Inside a robot's forearm a 60 mm servo motor drives a shaft beside it through one spur pair. Design the housing for that pair; it must lift out with the motor as a closed, greased unit.

Datum: motor axis and joint face. A motor plate, 93 × 64 mm (-41 to 52 across, ±32 high), closes the joint face on a paper gasket and carries the wheel shaft's rear bearing. The wheel's axis is at 27 mm across. The gears are 22 and 36 mm over their teeth. The pinion's end screw reaches 22.5 mm deep; the wheel's hub ends at 23.5 mm, against a 26 × 8 mm ball bearing. A 22 × 7 mm seal follows, and a coupling starts at 41.5 mm.

The unit stands on a machined pad 32 mm below the motor axis and can be reached only from above. The bay is free from -43 to 53 mm across and 37 mm upward to its rim; above that the cover leaves 19 mm for cables. The wheel shaft carries up to 5.4 N m. 1,500 a year.

Gear centres, bearing and foot must agree closely, so I mill the case from a 6061-T6 block, with wheel room, bearing seat and seal seat bored from the joint face in one line.

The block keeps the plate's 93 by 64 mm outline and is 39.5 mm deep, 2 mm short of the coupling. The rooms are 40 and 26 mm across, 2 mm clear of the teeth all round, and 23.5 mm deep. Beside the wheel a 5 mm wall remains.

The pad is underneath and the fitter is above. So three M5 screws go down through the whole height, with heads sunk 5 mm. Two 6 mm dowels in the foot bring the shaft back into line after each change. Two more, 4 mm, place the motor plate, held by four M4 screws.

Two M10 × 1 plugs on top let grease in and air out. A thread beside them takes a cable clip.

The model, in build123d:

```python
"""J5 gear case. The motor's axis is z, and z = 0 is the motor's flange, 12.5 mm before the joint face; the foot looks toward +Y, so -Y is up."""

import math
from typing import NamedTuple
from build123d import *

class Land(NamedTuple):
    """A milled flat: all that stands over the level is taken off between the limits u and v."""
    name: str
    side: str
    level: float
    u: tuple
    v: tuple
    corner: float = 25
    over: float = 7


class Seat(NamedTuple):
    """A round pocket or bore. With fit it is H7 and has a lead-in; cored is its size as cast."""
    name: str
    side: str
    level: float
    d: float
    depth: float
    at: list = [(0, 0)]
    cored: float = 0
    fit: bool = False


class Pocket(NamedTuple):
    """A milled recess inside an outline, from a level down."""
    name: str
    side: str
    level: float
    corners: list
    depth: float


class Holes(NamedTuple):
    """Drilled holes, tapped as deep as thread, or reamed, or under a counterbore of diameter head that starts at over."""
    name: str
    side: str
    level: float
    at: list
    d: float
    depth: float
    thread: float = 0
    head: float = 0
    over: float = 0
    ream: bool = False
    fine: float = 0

    @property
    def pitch(self):
        return self.fine or PITCH[self.d]

    @property
    def drill(self):
        return round(self.d - self.pitch + 0.01, 1) if self.thread else self.d


class Turned(NamedTuple):
    """A turned piece from z = start: (diameter, z at which it ends) outside and inside; flare widens the bore's first mouth."""
    start: float
    outside: list
    inside: list = []
    flare: float = 0


class Gear(NamedTuple):
    module: float
    teeth: int
    width: float
    blank: Turned
    key: tuple = ()


def grid(us, vs):
    return [(u, v) for u in us for v in vs]


def oblong(u0, u1, v0, v1, r=0):
    return [(u0, v0, r), (u1, v0, r), (u1, v1, r), (u0, v1, r)]


LEAD_IN = 0.5
PITCH = {3: 0.5, 4: 0.7, 5: 0.8, 6: 1, 8: 1.25, 10: 1.5, 12: 1.75, 16: 2}
DOWEL_PLAY = 0.03
PAPER_T = 0.5
BALL_BEARINGS = {"6000": (10, 26, 8), "6800": (10, 19, 5), "7203": (17, 40, 12), "6901": (12, 24, 6), "6816": (80, 100, 10), "6818": (90, 115, 13)}
PINION = Gear(1, 20, 12, Turned(0, [(22, 12)], [(9.02, 12)]), (3, 5.9))
WHEEL = Gear(1, 34, 10, Turned(0, [(36, 10), (16, 17)], [(10.02, 17)]), (3, 6.4))
CENTRES = PINION.module * (PINION.teeth + WHEEL.teeth) / 2
WHEEL_ROOM, PINION_ROOM, ROOM_DEPTH = 40, 26, 24
MOTOR_PLATE_T, MOTOR_PLATE = 12, oblong(-41, 52, -32, 32, 7)
MOTOR_PLATE_SCREWS = grid((-36,), (-20, 20)) + grid((44,), (-25, 25))
MOTOR_PLATE_DOWELS = [(-35, 0), (35, -26.5)]
GEARBOX_SCREWS, GEARBOX_DOWELS, GEARBOX_FOOT, GEARBOX_END = [(-28, 45), (-22, 21), (44.5, 45)], [(-12, 45), (33, 20)], 32, 52
GEARBOX_FACE, GEARBOX_ROOM, GEARBOX_SEAL = MOTOR_PLATE_T + PAPER_T, MOTOR_PLATE_T + ROOM_DEPTH, (10, 22)
GEARBOX_SHOULDER = GEARBOX_ROOM + BALL_BEARINGS["6000"][2]
GEARBOX_HOLES = Holes("foot screws", "-Y", 5 - GEARBOX_FOOT, GEARBOX_SCREWS, 5.5, 2 * GEARBOX_FOOT - 4, head=10, over=5)
GEARBOX_CUTS = [
    Seat("wheel room", "-Z", GEARBOX_FACE, WHEEL_ROOM, GEARBOX_ROOM - GEARBOX_FACE, [(CENTRES, 0)]),
    Seat("pinion room", "-Z", GEARBOX_FACE, PINION_ROOM, GEARBOX_ROOM - GEARBOX_FACE),
    Seat("wheel bearing", "-Z", GEARBOX_ROOM, *BALL_BEARINGS["6000"][1:], [(CENTRES, 0)], fit=True),
    Seat("shaft seal", "-Z", GEARBOX_SHOULDER, GEARBOX_SEAL[1], GEARBOX_END - GEARBOX_SHOULDER + 1, [(CENTRES, 0)], fit=True),
    Holes("plate screws", "-Z", GEARBOX_FACE, MOTOR_PLATE_SCREWS, 4, 15, 12),
    Holes("dowels", "-Z", GEARBOX_FACE, MOTOR_PLATE_DOWELS, 4 + DOWEL_PLAY, 9, ream=True),
    GEARBOX_HOLES,
    Holes("plug", "-Y", -GEARBOX_FOOT, grid((0, CENTRES - 3), (27,)), 10, 24, 11, fine=1),
    Holes("harness clip", "-Y", -GEARBOX_FOOT, [(20, 44)], 5, 12, 10),
    Holes("foot dowels", "+Y", GEARBOX_FOOT, GEARBOX_DOWELS, 6, 9, ream=True),
]


def spot(side, level, at=(0, 0)):
    """A place on a face that looks toward side; its z points out of the piece."""
    k = "XYZ".index(side[1])
    normal = [(1 if side[0] == "+" else -1) * (i == k) for i in range(3)]
    return Plane((*at[:k], level, *at[k:]), (0, 1, 0) if k == 0 else (1, 0, 0), tuple(normal)).location


def spots(cut):
    return [spot(cut.side, cut.level, at) for at in cut.at]


def shape(corners, inset=0):
    """A sketch through corners (u, v) or (u, v, radius); one corner alone is a circle."""
    if len(corners) == 1:
        return Face(Wire.make_circle(corners[0][2] - inset, Plane((*corners[0][:2], 0))))
    points = [c[:2] for c in corners]
    clockwise = sum(a[0] * b[1] - a[1] * b[0] for a, b in zip(points, points[1:] + points[:1])) < 0
    face = Face(Wire.make_polygon(points[::-1] if clockwise else points))
    for r in sorted({c[2] for c in corners if len(c) == 3 and c[2]}):
        face = face.fillet_2d(r, [p for p in face.vertices() if any(c[2:] == (r,) and math.dist(c[:2], (p.X, p.Y)) < 0.001 for c in corners)])
    return Face(face.outer_wire().offset_2d(-inset, Kind.INTERSECTION)) if inset else face


def prism(corners, axis, low, high, mode=Mode.ADD):
    """Extrudes an outline, given in the other two coordinates, from low to high along an axis."""
    plane = {"X": Plane.YZ.offset(low), "Y": Plane.XZ.offset(-high), "Z": Plane.XY.offset(low)}[axis]
    extrude(plane * shape(corners), high - low, dir=plane.z_dir, mode=mode)


def spun(points):
    """A solid of revolution about z through (radius, z)."""
    return Solid.revolve(Plane.XZ * shape([p for k, p in enumerate(points) if p != points[k - 1]]), 360, Axis.Z)


def cutter(cut):
    """What one seat or hole takes away."""
    r = cut.d / 2
    if isinstance(cut, Seat):
        lead = LEAD_IN * cut.fit
        return spun([(0, 0), (r + lead, 0), (r, -lead), (r, -cut.depth), (0, -cut.depth)])
    head = [(0, cut.over), (cut.head / 2, cut.over), (cut.head / 2, 0)] if cut.head else [(0, 0)]
    thread = [(r, -cut.thread), (cut.drill / 2, -cut.thread)] if cut.thread else []
    return spun([*head, (r, 0), *thread, (cut.drill / 2, -cut.depth), (0, -cut.depth - 0.3 * cut.drill)])


def machine(cuts):
    """Takes lands, seats and holes out of the part that is being built."""
    for cut in (c for c in cuts if isinstance(c, Land)):
        beyond = cut.level + (cut.over + 1) * (1 if cut.side[0] == "+" else -1)
        prism(oblong(*cut.u, *cut.v, cut.corner), cut.side[1], *sorted((cut.level, beyond)), Mode.SUBTRACT)
    for cut in (c for c in cuts if isinstance(c, Pocket)):
        out = 1 if cut.side[0] == "+" else -1
        prism(cut.corners, cut.side[1], *sorted((cut.level + out, cut.level - out * cut.depth)), Mode.SUBTRACT)
    for kind in (Seat, Holes):
        tools = [place * cutter(cut) for cut in cuts if isinstance(cut, kind) for place in spots(cut)]
        if tools:
            add(tools, mode=Mode.SUBTRACT)


with BuildPart() as case:
    prism(MOTOR_PLATE, "Z", GEARBOX_FACE, GEARBOX_END)
    machine(GEARBOX_CUTS)

result = case.part
```
